- Keeps fingers and chips out of a small belt drive at the end of a slide.
- Datum: rear face of the motor plate y = 0, forwards positive; machine bed z = 0; screw axis x = 0, positive to the right as seen from the front.
- Belt drive: pulleys Ø18 at x 0, z 28 and x 49.9, z 25, reaching forwards to y 19.2, at 3,000 rpm.
- Motor plate: 93.36 × 44.8, y 0 to 6, centred at x 25.1, z 25. M2.5 threads in both ends at y 3.5, z 15.
- Behind it at x 0, a cap has a slot in its top edge: 5.8 wide, 2.65 deep, z 47.7 to 49.5, open above and below.
- Behind it at x 49.9, the motor: 42 square, its top at z 46.
- Room: the bed at z 0 and tool plates passing at z 51. Forwards, up to y 40 in use, and up to y 52 while the cover is drawn off.
- It comes off for belt service.
- Indoors, dry dust, 0 to 40 °C. Yearly number: 1,500.

A shallow box that guards but carries nothing is a plain moulding in ABS: 97.2 × 49 mm, 22 mm deep, with 1.8 mm walls, 1.6 mm at the ends, and 1° of draft. It clears the pulleys by 1 mm in front, the bed by 0.5 mm and tool plates by 1.5 mm.

The motor plate fits inside the rim and locates it. With end walls of 1.8 mm, though, the draft would leave only 0.03 mm of play in length at the plate's front edge, less than an ABS moulding this long varies, which is about 0.3 mm either way, so some covers would jam. At 0 °C the cover also shrinks about 0.1 mm more than the plate. So the end walls are 1.6 mm, which makes the room inside 0.4 mm longer and leaves 0.43 mm of play, enough for both. Four narrow ribs inside stop on the plate's front face, so the cover can't be pushed back onto the pulleys.

Two M2.5 screws enter through the ends into the plate. They sit outside, with washers on shallow spot faces, and can be reached without moving the slide's tool. Tightening them bends each end wall in by about 0.3 mm, onto the plate. Each hole lies across the draw and needs a side core. A front screw would avoid that, but would need a post 14 mm long inside, down to the plate.

A tab on the top edge, 5.5 mm wide and 2.5 mm long, enters the cap's slot. The slot is open above and below, so the tab can't keep the two tops level: the plate inside the rim does that, with about 0.2 mm of play either way. A second one stands above the motor, 1.7 mm clear of it.

The part in CadQuery (millimetres):

```python
"""Belt cover. Here y runs backwards from its front face: y = 22 less the brief's y. x and z are as in the brief."""

from math import asin, cos, degrees, radians
import cadquery as cq

SCREW_Z = 28
MOTOR_Z = 25
CENTRES = 50
BELT_TILT = degrees(asin((SCREW_Z - MOTOR_Z) / CENTRES))
MOTOR_X = CENTRES * cos(radians(BELT_TILT))
BODY_FRONT = 22
DRAFT = 1
INSIDE_R = 0.6  # corners in the mouldings
CLEAR = {2.5: 2.9, 3: 3.4, 4: 4.5}
SIDES = (1, -1)
CASE_LEFT, CASE_RIGHT, CASE_H, CASE_R, WALL = -23.5, 73.7, 49, 1.3, 1.8
CASE_W, CASE_X, CASE_TOP = CASE_RIGHT - CASE_LEFT, (CASE_LEFT + CASE_RIGHT) / 2, MOTOR_Z + CASE_H / 2
CASE_EASE = 0.4  # added to the room's length, taken from the end walls, so that the motor plate enters every cover
TAB_W, TAB_L = 5.5, 2.5
CASE_SCREW_Y, CASE_SCREW_Z, SPOT_D, SPOT_DEEP = 18.5, 15, 6.4, 0.2
PLATE_T = 6
PLATE_Y = BODY_FRONT - PLATE_T


def case_form(inset=0):
    return (
        cq.Workplane("XZ", origin=(CASE_X, BODY_FRONT, MOTOR_Z))
        .rect(CASE_W - 2 * inset + (CASE_EASE if inset else 0), CASE_H - 2 * inset)
        .extrude(BODY_FRONT - inset, taper=DRAFT)
        .edges("not(>Y)")
        .fillet(INSIDE_R if inset else CASE_R)
    )


def case_screw_hole(side):
    x = CASE_X + (CASE_W / 2 - SPOT_DEEP) * side
    seat = cq.Workplane("YZ", origin=(x, CASE_SCREW_Y, CASE_SCREW_Z))
    spot = seat.circle(SPOT_D / 2).extrude(side)
    return spot.union(seat.circle(CLEAR[2.5] / 2).extrude(-WALL * side))


outside, room = case_form(), case_form(WALL)

tabs = (
    cq.Workplane("ZX", origin=(0, BODY_FRONT, 0))
    .pushPoints([(CASE_TOP - WALL / 2, x) for x in (0, MOTOR_X)])
    .rect(WALL, TAB_W)
    .extrude(TAB_L)
)

# ribs that stop on the motor plate
ribs = (
    cq.Workplane("ZX", origin=(0, 1, 0))
    .pushPoints([(MOTOR_Z + (CASE_H / 2 - 2.8) * s, x) for x in (0, MOTOR_X) for s in SIDES])
    .rect(3.4, 1.2)
    .extrude(PLATE_Y - 1, taper=0.5)
)

result = outside.cut(room).union(tabs).union(ribs)
for s in SIDES:
    result = result.cut(case_screw_hole(s))
```
